Design the gear on a servomotor's shaft; it drives an idler gear.

- Motor: 3.2 N m rated, up to 4000 rpm, both ways, with frequent reversing.
- All positions are from the motor's flange face.
- Shaft: 19 mm diameter, 40 mm long. Its 6 mm key reaches from 13 to 33 mm.
- Idler: 40 teeth, module 2, 20 degrees, axis 64 mm from the shaft's. Its teeth reach from 23 to 36 mm.
- Play in the mesh: 0.03 mm, set by shifting the motor.
- Fitting: the gear is secured to the shaft on the bench. Motor and gear then go in together through a 70 mm opening.
- Surroundings: fluid grease in a closed case.
- Quantity: 200 a year.

The 64 mm centre distance and the idler's 40 teeth leave 24 teeth of module 2. The tip circle is 52 mm, so the gear passes the 70 mm opening on the motor.

The teeth reach from 22 to 36 mm and cover the idler's full width. Towards the motor a plain hub follows, from 12 to 22 mm. It takes an M4 set screw, 90 degrees from the key, which stops the gear from creeping along the shaft. The hub's 42 mm diameter lies just under the 43 mm root circle, so the hob runs out over it freely.

The tooth force is 3.2 N m / 0.024 m = 133 N, and the root stress 133 / (13 × 2 × 0.34) = 15 MPa. Reversing at speed makes wear the real concern. So the teeth are hobbed in tempered 42CrMo4 and nitrided, and the 19 mm bore is ground to run true. A broached keyway carries the torque. The teeth are 0.015 mm thin, their half of the play.

The part in build123d (millimetres):

```python
"""Tilt pinion. z = 0 is the hub's end face, 12 mm from the motor's flange face; z runs away from the motor."""

from math import acos, atan2, cos, degrees, hypot, pi, radians, sin, tan
from types import SimpleNamespace
from build123d import *

RIGHT = (1, 0, 0)
FRONT = (0, -1, 0)
DOWN = (0, 0, -1)
HANGING = (Align.CENTER, Align.CENTER, Align.MAX)
CUT = Mode.SUBTRACT


def on(point, normal, x_dir=None):
    """A place on a face, with z out of the metal."""
    return Location(Plane(origin=point, x_dir=x_dir, z_dir=normal))


def tap_drill(h):
    """Diameter and depth of the hole under a thread."""
    return round(h.d - h.pitch, 1) if h.d < 14 else round(2 * (h.d - h.pitch)) / 2, round(h.depth + 3 * h.pitch, 1)


TILT, TURN = 20, 2.5
HEIGHT = 273
AXIS_Z = 150
KEY_H = 9
KEY_SLOT = 4
FLANGE_SEAT = -12
TABLE_Y = -125
NOSE_Y = -211
WORM_Z = -16
GEAR_FLOOR_Y = -34
TABLE_T = 30
TABLE_Z = 70
THROUGH_D = 25
MOTOR_Z = 66
GEAR_FLOOR_Z = 46
BASE = Pos(Z=KEY_H - KEY_SLOT)
HEAD = BASE * Pos(Z=AXIS_Z) * Rot(Y=-TILT)
A = SimpleNamespace(
    name="Tilt", body=BASE, frame=Pos(0, 90, AXIS_Z) * Rot(X=-90), pose=-TILT, hand=1,
    bearing=(140, 200, 25), shoulder=-30, hub=153, pilot=112, neck=110, bore=88, ring=226, ring_t=12, ring_bore=164, bolts=127,
    collar=20, chamber=180, floor=21, seal=(110, 130, 12), front_seal=(200, 230, 15), brake=36, piston=200, boss=130,
    module=2.5, teeth=64, width=24, helix=4.27, centres=97, thread=50, spur=2, driver=24, idler=40, gear=45,  # 1:120
    servo=(80, 185, 70, 19, 40), key=(6, 20, 3.5), pinion_z=12)  # servo 80 flange
C = SimpleNamespace(
    name="Rotary", body=HEAD, frame=Pos(0, TABLE_Y, WORM_Z) * Rot(X=180), pose=-TURN, hand=-1,
    bearing=(80, 120, 16), shoulder=-25, hub=90, pilot=51, neck=50, bore=THROUGH_D, ring=150, ring_t=14, ring_bore=94, bolts=66,
    collar=15, chamber=108, floor=13, seal=(50, 65, 8), front_seal=(90, 110, 8), brake=25, piston=140, boss=70,
    module=1.85, teeth=54, width=20, helix=4.1, centres=63, thread=40, spur=1, driver=27, idler=38, gear=60,  # 1:120
    servo=(60, 125, 50, 14, 30), key=(5, 20, 3), pinion_z=6)  # servo 60 flange
BACKLASH = 0.015
MOTOR_PLATE_T = 10
TAKE_UP = 2
PRESSURE = radians(20)
A.ball, C.ball, A.relief, C.relief = 2.5, 2, 0.03, 0.06
PINION_HUB = 10
PINION_L = 24
MOTOR_PLATE_AT = on((0, FLANGE_SEAT, 0), FRONT, RIGHT)
A.worm, C.worm = Pos(A.centres, A.frame.position.Y, GEAR_FLOOR_Z), on((C.centres, GEAR_FLOOR_Y, WORM_Z), FRONT, RIGHT)
A.mesh, C.mesh = AXIS_Z - GEAR_FLOOR_Z - TAKE_UP, GEAR_FLOOR_Y - TABLE_Y - TAKE_UP
A.mouth, C.mouth = HEIGHT - GEAR_FLOOR_Z, GEAR_FLOOR_Y - NOSE_Y
A.nose, C.nose = FLANGE_SEAT - A.frame.position.Y, WORM_Z + TABLE_T - TABLE_Z
SPAN = hypot(C.centres, WORM_Z)
A.swing = 0
C.swing = degrees(atan2(-WORM_Z, -C.centres) + acos((SPAN**2 + C.to_idler**2 - C.to_motor**2) / (2 * SPAN * C.to_idler)))
A.motor = on((A.centres + A.to_idler + A.to_motor, A.frame.position.Y, MOTOR_Z), DOWN, RIGHT)
C.motor = MOTOR_PLATE_AT * Pos(Z=-MOTOR_PLATE_T)
C.cover *= Rot(Z=90)


def disc(d, z0, z1, mode=Mode.ADD):
    with Locations((0, 0, max(z0, z1))):
        Cylinder(d / 2, abs(z1 - z0), align=HANGING, mode=mode)


def block(x0, x1, y0, y1, z0, z1, mode=Mode.ADD):
    with Locations((x0, y0, z0)):
        Box(x1 - x0, y1 - y0, z1 - z0, align=Align.MIN, mode=mode)


def drill(*sets):
    add([place * Pos(Z=-depth) * (Solid.make_cone(d / 2, d / 2 + depth, depth) if h.kind == "chamfer" else Solid.make_cylinder(d / 2, depth))
         for h in sets for place in h.at for d, depth in filter(None, [(h.d, h.depth), h.sink, h.pitch and tap_drill(h)])], mode=CUT)


def pitch_d(module, count, helix=0):
    return module * count / cos(radians(helix))


def teeth(module, count):
    """The section of a 20 degree involute spur gear, with a tooth on x."""
    r = pitch_d(module, count) / 2
    base, root, tip = r * cos(PRESSURE), r - 1.25 * module, r + module
    foot = max(base, r - module)

    def flank(radius, side, k):
        roll = acos(min(base / radius, 1))
        t = 2 * pi * k / count + side * (pi / 2 / count - BACKLASH / 2 / r + tan(PRESSURE) - PRESSURE - tan(roll) + roll)
        return Vector(radius * cos(t), radius * sin(t))

    with BuildSketch(mode=Mode.PRIVATE) as section:
        with BuildLine():
            add([edge for k in range(count) for edge in (
                *[Edge.make_line(flank(root, side, k), flank(foot, side, k)) for side in (-1, 1)],
                *[Edge.make_spline([flank(foot + (tip - foot) * (i / 5) ** 1.5, side, k) for i in range(6)]) for side in (-1, 1)],
                Edge.make_three_point_arc(flank(tip, -1, k), flank(tip, 0, k), flank(tip, 1, k)),
                Edge.make_line(flank(root, 1, k), flank(root, -1, k + 1)))])
        make_face()
    return section.sketch


def keyway(shaft, key):
    """How far a DIN 6885 hub's keyway reaches from the axis."""
    return shaft / 2 + {5: 2.3, 6: 2.8}[key]


a = A

shaft, key = a.servo[3], a.key[0]
with BuildPart() as pinion:
    extrude(Pos(Z=PINION_HUB) * teeth(a.spur, a.driver), PINION_L - PINION_HUB)
    disc(a.pinion_hub, 0, PINION_HUB)
    disc(shaft, 0, PINION_L, CUT)
    block(0, keyway(shaft, key), -key / 2, key / 2, 0, PINION_L, CUT)
    drill(a.grub)

result = pinion.part
```
